Between a robot's forearm and its tilting hand sits this body, 200 a year. Its datum is the point where the tilt axis (y, left) crosses the forearm's axis (x, forward). At x = −237 mm it bolts to the output of the roll reducer, with a 150 mm register and eight M10 on a 118 mm circle. On the right, the tilt reducer seats at y = −72, with a 160 mm pilot and twelve M8 on 178. On the left, an 80 × 100 × 10 bearing at y = 51 to 61 supports the hand. Inside, a hollow shaft runs along x in two 35 × 62 × 14 bearings centred at x = −58 and −113. Its 81.4 mm bevel gear meets another on the tilt axis. Through the hollow shaft runs a second drive, whose smaller bevel gears lead out on the left through the hand's 72 mm trunnion, which reaches in to y = 43. In front, an 85 × 8 mm rubber sealing cap at x = 44 to 52 closes the body. Tilt peaks at 2,700 N m. The gears need grease, and dust must stay out.

The body must hold two crossing axes true to each other and keep grease round the gears. Ductile iron, sand cast on cores, gives the closed shape, and boring from four sides puts the seats in line.

The bevel gear sets the inside. An 83 mm room clears it by 0.8 mm all round, and an opening in front lets the shaft go in with its gear and front bearing in place. The sealing cap then closes it. The body's round front meets a plain 85 mm bore at x = 68 at mid-height and at 53 above and below, so a lead-in turned at x = 68 or beyond misses the iron and leaves a sharp edge that can shave the cap's rubber. The opening is therefore bored to 87 mm as far as x = 53, which the cap passes freely, and a 1 mm lead-in at x = 53 to 52 takes it into its 85 mm seat. Above and below, the round front leaves 0.6 mm of that lead-in, which is enough. Behind the room, both 62 mm bearing seats end at a 41 mm long land of 54 mm bore, which fixes their distance.

Outside, a neck 120 wide and 100 high joins the rear cuff to the knuckle. Where the room begins, 2,700 N m bends it to about 25 MPa, so castable walls and stiffness govern, not strength.

The right side widens to a 214 mm drum for the tilt reducer's flange. The left side keeps a plain 100 mm bearing seat. Two threaded ports, above and below, serve the grease.

The part in build123d (millimetres):

```python
"""Wrist body."""

import math
from typing import NamedTuple
from build123d import *

CUT = Mode.SUBTRACT
PITCH = {3: 0.5, 4: 0.7, 5: 0.8, 6: 1, 8: 1.25, 10: 1.5, 12: 1.75, 16: 2, 20: 2.5, 22: 1.5, 33: 2}
CORE = {3: 2.5, 4: 3.3, 5: 4.2, 6: 5, 8: 6.8, 10: 8.5, 12: 10.2, 16: 14, 20: 17.5, 22: 20.5, 33: 31}
CLEAR = {3: 3.4, 4: 4.5, 5: 5.5, 6: 6.6, 8: 9, 10: 11, 12: 13.5, 16: 17.5, 20: 24}
HEAD = {3: 5.5, 4: 7, 5: 8.5, 6: 10, 8: 13, 10: 16, 12: 18, 16: 24, 20: 30}
WAYS = {"+x": ((0, 1, 0), (1, 0, 0)), "-x": ((0, 1, 0), (-1, 0, 0)), "+y": ((0, 0, 1), (0, 1, 0)),
        "-y": ((1, 0, 0), (0, -1, 0)), "+z": ((1, 0, 0), (0, 0, 1)), "-z": ((1, 0, 0), (0, 0, -1))}


def facing(way, x=0, y=0, z=0):
    """A frame at a point, with its z the given way."""
    return Plane((x, y, z), *WAYS[way]).location


def polar(radius, angle, centre=(0, 0)):
    return centre[0] + radius * math.cos(math.radians(angle)), centre[1] + radius * math.sin(math.radians(angle))


def ring(radius, count, first=0):
    return [polar(radius, first + 360 * k / count) for k in range(count)]


class Holes(NamedTuple):
    """Like holes that start in the plane of a frame and run along its -z."""
    frame: Location
    spots: list
    d: float
    depth: float
    through: bool = True
    thread: int = 0
    thread_depth: float = 0
    counterbore: tuple = ()
    countersink: float = 0
    reamed: bool = False

    def mouths(self):
        return [self.frame * Pos(*spot) for spot in self.spots]

    def moved(self, place):
        return self._replace(frame=place * self.frame)


def tapped(frame, size, depth, through=False, spots=((0, 0),)):
    return Holes(frame, spots, CORE[size], depth if through else depth + math.ceil(2 * PITCH[size]), through, size, depth)


def port(frame, size, depth):
    """A grease passage, tapped at its mouth."""
    return Holes(frame, [(0, 0)], CORE[size], depth, True, size, 1.5 * size + 2)


def zero_mark(axis, radius, angle, z):
    """A drilled witness mark on a rim round the z of a frame."""
    return Holes(axis * Rot(0, 0, angle) * facing("+x", radius, 0, z), [(0, 0)], 3, 4, False)


class Bolts(NamedTuple):
    """A screwed joint: the frame lies in the joint's face, its z toward the heads; grip is the metal under a head and its washer."""
    frame: Location
    spots: list
    size: int
    length: float
    grip: float
    washer: float = 0

    def clear(self, sunk=0, countersunk=False):
        return Holes(self.frame * Pos(0, 0, self.grip + sunk), self.spots, CLEAR[self.size], self.grip + sunk,
                     counterbore=(HEAD[self.size] + 2, sunk) if sunk else (), countersink=2.24 * self.size * countersunk)

    def taps(self, through=0):
        depth = through or math.ceil(self.length - self.grip - self.washer + 1.6 * PITCH[self.size])
        return tapped(self.frame, self.size, depth, bool(through), self.spots)

    def heads(self, *places):
        return [place * self.frame * Pos(*spot, self.grip + self.washer) for place in places for spot in self.spots]


class Reducer(NamedTuple):
    pilot_d: float
    flange_d: float
    body_d: float
    out_d: float
    bore_d: float
    start: float
    seat: float
    flange_end: float
    body_end: float
    face: float


SHOULDER_X = 312
SHOULDER_Z = 670
ARM_L = 1075
FOREARM_L = 1280
LEAD = 1
TIGHT = 0.01
EDGE_BREAK = 0.5  # the chamfer that break_edge cuts; this part lists no rims for it
J1_REDUCER = Reducer(400, 490, 490, 340, 136, 4, 26, 84, 84, 96)
J4_REDUCER = Reducer(170, 210, 210, 150, 72, -35, 0, 26, 26, 43)
J5_REDUCER = Reducer(160, 196, 156, 136, 38, 60, 72, 86, 115, 122)
J6_REDUCER = Reducer(128, 166, 126, 112, 28, 158, 173, 184, 192, 198)
J4_OUT_BOLTS = Bolts(facing("-z", z=J4_REDUCER.face), ring(59, 8, 22.5), 10, 80, 64)
J5_CASE_BOLTS = Bolts(Pos(0, 0, J5_REDUCER.seat), ring(89, 12, 15), 8, 25, 14)
J1_AT = facing("-z", z=300)
DISC_R = 285
TURRET_Z = J1_AT.position.Z - J1_REDUCER.seat
HOUSING_R = 220
J2_Y = -13
J3_Y = -18
HOUSING_FACE = 65
J2_AT = facing("+y", SHOULDER_X, J2_Y, SHOULDER_Z)
HUB_R = 176
SKIRT_FACE = 68
HUBS = [facing("+y", 0, J2_Y, 0), facing("+y", 0, J3_Y, ARM_L)]
RING_R = 180
J3_AT = facing("+y", 0, J3_Y, 0)
TUBE_FRONT = 1000
BELL_R = 106
B6007 = (35, 62, 14)
KNUCKLE_R, KNUCKLE_Y, NECK_Z, CUFF_R, CUFF_BORE_R, J5_DRUM_R, J5_DRUM = 68, 62, 50, 84, 46, 107, (45, 100)
WRIST_REAR, BEVEL_ROOM_D = TUBE_FRONT + J4_REDUCER.face - FOREARM_L, 85
NECK_BEARINGS = (51, 106)
NOSE_R = 91
NOSE_X = (138, 190)
CHEEK_R = 72
NOSE_PAD_ANGLE = -50
B61816 = (80, 100, 10)
SUPPORT_Y = 51
J5_AT, J6_AT = facing("-y"), facing("+x")
FLANGE_D = 160
WRIST_PORTS = [port(facing("+z", -208, 0, CUFF_R - 14), 10, 26), port(facing("-z", z=8 - KNUCKLE_R), 6, 20)]
ZERO_MARKS = {"base": [zero_mark(Pos(), 273, 135, 194)], "turret": [zero_mark(Pos(), DISC_R, 315, TURRET_Z + 8), zero_mark(J2_AT, HOUSING_R, 110, 105)],
              "arm": [zero_mark(HUBS[0], HUB_R, 110, 124), zero_mark(HUBS[1], RING_R, 225, SKIRT_FACE + 6)], "elbow": [zero_mark(J3_AT, RING_R, 225, HOUSING_FACE - 6)],
              "forearm": [zero_mark(Pos(), BELL_R, 180, TUBE_FRONT - 6)], "wrist": [zero_mark(J6_AT, CUFF_R, 180, WRIST_REAR + 6), zero_mark(J5_AT, J5_DRUM_R, 90, J5_DRUM[1] - 8)],
              "hand": [zero_mark(J5_AT, CHEEK_R, 90, J5_REDUCER.face + 6), zero_mark(J6_AT, NOSE_R, NOSE_PAD_ANGLE, NOSE_X[1] - 7)], "flange": [zero_mark(Pos(), FLANGE_D / 2, NOSE_PAD_ANGLE + 180, J6_REDUCER.face + 4)]}


def outline(points):
    """A face from its corners; a third number is the corner's radius."""
    ends = []
    for before, here, after in zip(points[-1:] + points[:-1], points, points[1:] + points[:1]):
        p = Vector(*here[:2])
        if len(here) < 3:
            ends.append((p, p))
            continue
        a, b = (Vector(*before[:2]) - p).normalized(), (Vector(*after[:2]) - p).normalized()
        half = math.acos(a.dot(b)) / 2
        run = here[2] / math.tan(half)
        ends.append((p + a * run, p + (a + b).normalized() * (here[2] / math.sin(half) - here[2]), p + b * run))
    return joined(ends)


def joined(ends):
    """A face from points and three-point arcs, with straight lines between them."""
    edges = []
    for here, after in zip(ends, ends[1:] + ends[:1]):
        if len(here) == 3:
            edges.append(Edge.make_three_point_arc(*here))
        if (after[0] - here[-1]).length > 1e-6:
            edges.append(Edge.make_line(here[-1], after[0]))
    face = Face(Wire(edges))
    return face if face.normal_at().Z > 0 else joined([part[::-1] for part in ends[::-1]])


def rect(u0, u1, v0, v1, radius=0):
    return outline([(u, v, radius) if radius else (u, v) for u, v in ((u0, v0), (u1, v0), (u1, v1), (u0, v1))])


def disc(radius, centre=(0, 0)):
    return Face(Wire.make_circle(radius, Plane((*centre, 0))))


def pad(sketch, axis, start, end, mode=Mode.ADD, at=Pos(), taper=0):
    """Extrudes a sketch along an axis. It is drawn in y, z for x; in x, z for y; in x, y for z."""
    plane, way = {"x": (facing("+x", x=start), (1, 0, 0)), "y": (facing("-y", y=start), (0, 1, 0)), "z": (Pos(0, 0, start), (0, 0, 1))}[axis]
    extrude(sketch.moved(at * plane), abs(end - start), dir=Vector(*toward(at, *way)) * math.copysign(1, end - start), taper=taper, mode=mode)


def spin(profile, mode=Mode.ADD, at=Pos()):
    """Revolves corners (radius, z) about the z of a frame."""
    revolve(outline(profile).moved(at * facing("-y")), Axis(at.position, toward(at)), mode=mode)


def bore(at, seats, stock=0):
    """Cuts (diameter, mouth, floor) seats along the z of a frame: with a lead-in, or as cast, with stock all round."""
    for d, mouth, floor in seats:
        way, r = math.copysign(1, floor - mouth), d / 2 - stock
        if stock:
            pad(disc(r), "z", mouth - way * stock, floor - way * stock, CUT, at)
        else:
            spin([(0, mouth), (r + LEAD, mouth), (r, mouth + way * LEAD), (r, floor), (0, floor)], CUT, at)


def drill(*patterns):
    cutters = []
    for holes in patterns:
        r, deep = (holes.thread or holes.d) / 2, holes.thread_depth or holes.depth
        if holes.counterbore:
            wide, sunk = holes.counterbore
            profile = [(wide / 2, 0), (wide / 2, -sunk), (r, -sunk)]
        elif holes.countersink:
            profile = [(holes.countersink / 2, 0), (r, r - holes.countersink / 2)]
        else:
            profile = [(r, 0)]
        profile += [(r, -deep)] + [(holes.d / 2, -deep), (holes.d / 2, -holes.depth)] * (deep < holes.depth)
        cutter = Solid.revolve(outline([(0, 0), *profile, (0, -holes.depth)]).moved(facing("-y")), 360, Axis.Z)
        cutters += [cutter.moved(mouth) for mouth in holes.mouths()]
    add(cutters, mode=CUT)


def on_fold(spot, flanges):
    return any(Edge.make_line(start, end).distance_to((spot.X, spot.Y, 0)) < 0.01 for start, end, _, _ in flanges)


def break_edge(builder, sketch, flanges=()):
    """Chamfers the edges on the outline of a placed sketch, but for those that a flange is bent from."""
    rim, plane = sketch.outer_wire(), Plane(sketch)
    level = [edge for edge in builder.edges() if abs(plane.to_local_coords(edge @ 0.5).Z) < 0.01]
    chamfer([edge for edge in level if rim.distance_to(edge @ 0.5) < 0.01 and not on_fold(edge @ 0.5, flanges)], EDGE_BREAK)


def toward(frame, x=0, y=0, z=1):
    return list((frame * Pos(x, y, z)).position - frame.position)


END_CAP_X, NECK_BORE = 44, 54
BEVEL_FLOOR = -48
BEVEL_ROOM = (BEVEL_ROOM_D - 2, END_CAP_X, BEVEL_FLOOR + 2)  # milled in line with the bearing's seat
CAP_LEAD_X = END_CAP_X + 8 + LEAD  # the lead-in of the cap's seat starts here, behind the round front; the cap passes freely through a wider bore before it
WRIST_FRONT_SEATS = [(BEVEL_ROOM_D + 2 * LEAD, KNUCKLE_R + 2, CAP_LEAD_X), (BEVEL_ROOM_D, CAP_LEAD_X, END_CAP_X), (B6007[1] - TIGHT, BEVEL_FLOOR, -NECK_BEARINGS[0] - B6007[2])]
WRIST_REAR_SEATS = [(J4_REDUCER.out_d, WRIST_REAR - 4, WRIST_REAR), (B6007[1] - TIGHT, -124, -NECK_BEARINGS[1])]
WRIST_RIGHT_SEATS = [(J5_REDUCER.flange_d + 2, J5_DRUM[1], J5_REDUCER.seat), (J5_REDUCER.pilot_d, J5_REDUCER.seat, J5_REDUCER.start - 1)]
CROSS_SEATS = [(B61816[1] - TIGHT, KNUCKLE_Y, SUPPORT_Y), (92, SUPPORT_Y, SUPPORT_Y - 2), (75, SUPPORT_Y - 2, 15)]


def wrist_body(stock=0):
    with BuildPart() as wrist:
        spin([(0, WRIST_REAR - 4), (CUFF_R, WRIST_REAR - 4), (CUFF_R, -190, 12), (NECK_Z - 2, -155), (0, -155)], at=J6_AT)
        pad(rect(2 - KNUCKLE_Y, KNUCKLE_Y - 2, -NECK_Z, NECK_Z, 36), "x", -190, 0)
        pad(disc(KNUCKLE_R), "y", -J5_DRUM[0] - 5, KNUCKLE_Y + stock)
        spin([(0, J5_DRUM[0]), (J5_DRUM_R, J5_DRUM[0], 8), (J5_DRUM_R, J5_DRUM[1], 3), (0, J5_DRUM[1])], at=J5_AT)
        pad(outline([(-195, -40), (-195, -78), (-102, -92), (-102, -40)]), "z", -14, 14)
        spin([(0, WRIST_REAR - 10), (CUFF_BORE_R, WRIST_REAR - 10), (CUFF_BORE_R, -190), (36, -165), (36, -124), (NECK_BORE / 2, -124), (NECK_BORE / 2, 0), (0, 0)], CUT, J6_AT)
        pad(disc(BEVEL_ROOM[0] / 2 - stock), "z", BEVEL_ROOM[1] + stock, BEVEL_ROOM[2] + stock, CUT, J6_AT)
        pad(disc(38), "z", 0, BEVEL_FLOOR, CUT, J6_AT)
        pad(disc(BEVEL_ROOM_D / 2), "z", 20, J5_REDUCER.start + stock, CUT, J5_AT)
        bore(J6_AT, WRIST_FRONT_SEATS + WRIST_REAR_SEATS, stock)
        bore(J5_AT, WRIST_RIGHT_SEATS, stock)
        bore(facing("+y"), CROSS_SEATS, stock)
        for hole in WRIST_PORTS:
            pad(disc(12), "z", 0, 20, CUT, hole.frame)
    return wrist.part


J4_IN_WRIST = facing("+x", TUBE_FRONT - FOREARM_L)
WRIST_HOLES = {"rear": [J4_OUT_BOLTS.taps().moved(J4_IN_WRIST)], "right": [J5_CASE_BOLTS.taps().moved(J5_AT)], "jig": WRIST_PORTS + ZERO_MARKS["wrist"]}
body = wrist_body()
holes = WRIST_HOLES
rims = ()

with BuildPart() as casting:
    add(body)
    for rim in rims:
        break_edge(casting, rim)
    drill(*sum(holes.values(), []))

result = casting.part
```
